This insulating block sits at the back of a network jack, where the installer lays eight solid wires, AWG 26 to 22, before a cap presses them home. Taking the centre of the board's rear face as zero and z to the rear, eight forked blades 2.1 wide and 0.4 thick stand at x ±5.3 and y ±2.5 and ±5.6, up to z 9.7, and need backing at the wires, which come to rest between z 5.1 and 6.7; contact tails stand 0.6 out of the board, which the block must hold down. It enters a metal rim 15.2 long whose top is at z 2.9, but for a lip 10.4 wide that rises to z 3.4 at +x, snaps behind windows 5.3 wide in two tabs with inner faces at y ±7.2 and window edges at z 0.5, leaves room for a latch root 9.5 wide at -x below the rim, carries a 6.2 x 13.3 label between the rows, and offers a catch at z 7.1 for a 1.5 wide hook of the cap on each long side, at 25 N a hook; 1,000,000 a year.

Moulded PA6 V0 insulates, and unfilled it bends enough for snaps. Two rows of posts form wire slots 0.86 mm wide with round floors, which grip the insulation. The posts inside each pair are pointed and stand 1 mm above the rest, so they split the pair as it is laid in.

At wire level each blade has a pocket 2.2 mm wide. It backs the beams after 0.05 mm a side, so thick copper can't spread them freely. Funnels underneath lead the blades in.

Two tongues 0.7 mm thick, freed by slits, snap into the tabs. Their barbs overlap by 0.32 mm over 5.1 mm of width, so 25 N gives 15 MPa, and the catch is raked so that a pull draws it in. Four feet hold the board down, and the hollow between them clears the tails. The hook windows widen downward, so two mould halves form them without slides.

The part in CadQuery (millimetres):

```python
"""Terminal block. The centre of the board's rear face, the brief's zero, is at (0, 0, 16.7) here."""

from math import radians, tan
import cadquery as cq

DRAFT = 0.6
SHUT_OFF = 3  # lean of an edge at which the halves of a mould pass each other
PLAY, FIT, CLICK = 0.05, 0.1, 0.2  # play a side at a seat and at a sliding fit; overtravel of a catch
REAR_X = 8.7
RIM_Z = 19.6
LIP_Y = 4.9
LIP_Z = 20.1
TAB_IN = 7.2
TAB_OUT = 7.9
EYE_Z0 = 16
EYE_Z1 = 17.2
SEAT_Y = 6.5
SADDLE_Y = 4.85
BOARD_Z = 15.1
BOARD_T = 1.6
BOARD_TOP = BOARD_Z + BOARD_T
BLOCK_Y, SKIRT_X, BRIM_Z, SHELF_X, SHELF_Z, FLOOR_Z = 7.2, 7.55, 20.4, 8.15, 21.7, 21
TOWER_IN, TOWER_OUT, POST_Z, SHOULDER_Z, TOWER_Z, PEAK_Z = 3.3, 7.3, 22.2, 26.4, 26.9, 27.9
ROW_X = (TOWER_IN + TOWER_OUT) / 2
PAIR_Y, PAIR_PITCH, WIRE_SLOT, POST_EDGE, POST_TOP = 4.05, 3.1, 0.86, 0.22, 2.7
SLOT_YS = [s * PAIR_Y + t * PAIR_PITCH / 2 for s in (1, -1) for t in (1, -1)]
RECESS_X, RECESS_Y, RECESS_Z, BARB_Y, BARB_Z = 4.45, 6.7, 21.5, 7.52, 16.8
WINDOW_Y, WINDOW_Z, RAMP_Z = 0.85, 23.8, 25.1
TONGUE_X, TONGUE_T, BARB_RAKE = 2.55, 0.7, 0.3  # the catch is raked, so that a pull draws it in
HOLLOW_X, HOLLOW_Y, HOLLOW_Z, SOLE_X, SOLE_Y, FUNNEL = 6.6, 6.3, 20, 4.2, 4.9, 0.6
BLADE_W = 2.1
BLADE_T = 0.4


def block(x0, x1, y0, y1, z0, z1, draft=0):
    """A block with these sizes at z0, narrowing toward z1 by the draft (widening, if that is negative)."""
    dx, dy, dz = abs(x1 - x0), abs(y1 - y0), abs(z1 - z0)
    lean = dz * tan(radians(draft))
    return (
        cq.Workplane()
        .wedge(dx, dz, dy, lean, lean, dx - lean, dy - lean)
        .rotate((0, 0, 0), (1, 0, 0), 90 if z1 > z0 else -90)
        .translate(((x0 + x1) / 2, (y0 + y1) / 2, (z0 + z1) / 2))
    )


def prism(axis, start, end, points):
    """An outline in the other two coordinates, drawn out along an axis."""
    if axis == "x":
        plane = cq.Workplane("YZ", origin=(start, 0, 0))
    else:
        plane = cq.Workplane("XZ", origin=(0, end, 0))
    return plane.polyline(points).close().extrude(end - start)


def both_sides(half):
    """An outline from its half, mirrored in the first coordinate."""
    return half + [(-x, y) for x, y in reversed(half)]


def bevelled(width, depth, edge):
    """The outline of a rectangle with bevelled corners."""
    x, y = width / 2, depth / 2
    return both_sides([(x - edge, -y), (x, edge - y), (x, y - edge), (x - edge, y)])


def post(y0, y1, shoulder, top, top_x, top_y):
    """One post of a tower, with bevelled corners and a head that narrows to top_x by top_y."""
    return (
        cq.Workplane(origin=(ROW_X, (y0 + y1) / 2, POST_Z))
        .polyline(bevelled(TOWER_OUT - TOWER_IN, abs(y1 - y0), POST_EDGE))
        .close()
        .extrude(shoulder - POST_Z, taper=DRAFT)
        .faces(">Z")
        .wires()
        .toPending()
        .workplane(offset=top - shoulder)
        .polyline(bevelled(top_x, top_y, POST_EDGE / 2))
        .close()
        .loft(ruled=True)
    )


gap, reach, outer, inner = WIRE_SLOT / 2, ROW_X - TOWER_IN, *SLOT_YS[:2]
body = prism("y", -BLOCK_Y, BLOCK_Y, [(0, BOARD_TOP), (SKIRT_X, BOARD_TOP), (SKIRT_X, RIM_Z), (REAR_X, RIM_Z), (REAR_X, BRIM_Z), (SHELF_X, BRIM_Z + 0.5),
                                      (SHELF_X, SHELF_Z), (TOWER_OUT, SHELF_Z), (TOWER_OUT, POST_Z), (TOWER_IN, POST_Z), (TOWER_IN, FLOOR_Z), (0, FLOOR_Z)])
body = body.edges(cq.selectors.NearestToPointSelector((SHELF_X, 0, SHELF_Z))).fillet(0.15)
# Round, bevelled floors of the wire slots
for y in SLOT_YS:
    body = body.cut(
        cq.Workplane(origin=(ROW_X, y, POST_Z))
        .polyline(both_sides([(reach, 0), (reach, gap + POST_EDGE), (reach - POST_EDGE, gap)]))
        .close()
        .revolve(360, (0, 0, 0), (1, 0, 0))
    )
# End posts, pointed posts that split each pair, and the middle post
for s in (1, -1):
    body = body.union(post(s * (outer + gap), s * BLOCK_Y, SHOULDER_Z, TOWER_Z, POST_TOP, 0.75))
    body = body.union(post(s * (inner + gap), s * (outer - gap), SHOULDER_Z, PEAK_Z, 0.9, 0.35))
body = body.union(post(gap - inner, inner - gap, SHOULDER_Z, TOWER_Z, POST_TOP, 3.6))
# Ramp and window for the cap's hook; the window's mouth widens downward
body = body.cut(prism("y", -WINDOW_Y, WINDOW_Y, [(TOWER_OUT, RAMP_Z), (TOWER_OUT, TOWER_Z), (TOWER_OUT - 1, TOWER_Z)]))
body = body.cut(block(ROW_X, TOWER_OUT, -WINDOW_Y, WINDOW_Y, WINDOW_Z, BOARD_TOP, -DRAFT))
body = body.cut(block(HOLLOW_X, TOWER_OUT, -WINDOW_Y, WINDOW_Y, WINDOW_Z, RIM_Z, -SHUT_OFF))
# Pockets that back the blades' beams, and funnels that lead into them at the skirt and at the floor
half, side = BLADE_T / 2 + FIT, BLADE_W / 2 + PLAY
for y in SLOT_YS:
    for z in (PEAK_Z, BOARD_TOP):
        body = body.cut(block(ROW_X - half, ROW_X + half, y - side, y + side, POST_Z, z, -DRAFT))
for y, z in ((outer + side, BOARD_TOP), (HOLLOW_Y, HOLLOW_Z)):
    body = body.cut(prism("y", -y, y, [(ROW_X - FUNNEL, z), (ROW_X + FUNNEL, z), (ROW_X, z + 2 * FUNNEL)]))
body = body.mirror("YZ", union=True)
# Hollow underside, whose walls stay off the board
body = body.cut(block(-HOLLOW_X, HOLLOW_X, -HOLLOW_Y, HOLLOW_Y, HOLLOW_Z, BOARD_TOP, -DRAFT))
body = body.cut(block(-REAR_X, REAR_X, -SADDLE_Y, SADDLE_Y, BOARD_TOP, RIM_Z))
# Recess at each end, with the tongue that snaps into the housing's tab; slits free its sides, and its tip is cut back to clear the board
root, face, catch = RECESS_Y - TONGUE_T, TAB_IN - PLAY, EYE_Z1 - FIT
tongue = [(root, HOLLOW_Z), (root + 0.03, EYE_Z1 + CLICK), (RECESS_Y + FIT, EYE_Z0 + 0.15), (face - FIT, EYE_Z0 + 0.15), (BARB_Y, BARB_Z), (BARB_Y, catch),
          (face, catch - BARB_RAKE * (BARB_Y - face)), (face, EYE_Z1 + 0.4), (RECESS_Y + 0.02, EYE_Z1 + 0.9), (RECESS_Y, HOLLOW_Z)]
for s in (1, -1):
    body = body.cut(block(-RECESS_X, RECESS_X, s * RECESS_Y, s * TAB_OUT, RECESS_Z, BOARD_TOP, -DRAFT))
    body = body.cut(block(-TOWER_IN, TOWER_IN, s * root, s * TAB_OUT, HOLLOW_Z, BOARD_TOP, -DRAFT))
    body = body.union(prism("x", -TONGUE_X, TONGUE_X, [(s * y, z) for y, z in tongue]))
    for t in (1, -1):
        body = body.cut(block(t * TONGUE_X, t * TOWER_IN, s * root, s * TAB_OUT, HOLLOW_Z, FLOOR_Z))
        # Foot that holds the board down
        body = body.union(block(t * TOWER_IN, t * SOLE_X, s * SOLE_Y, s * SEAT_Y, HOLLOW_Z, BOARD_TOP, DRAFT))
# Relief for the housing's lip, and the groove that tells the two rows apart
body = body.cut(prism("x", TOWER_OUT, REAR_X, both_sides([(LIP_Y + 0.35, RIM_Z), (LIP_Y + PLAY, LIP_Z)])))
body = body.cut(block(-TOWER_IN - 0.8, 0, -0.7, 0.7, FLOOR_Z, TOWER_Z, -DRAFT))

result = body
```
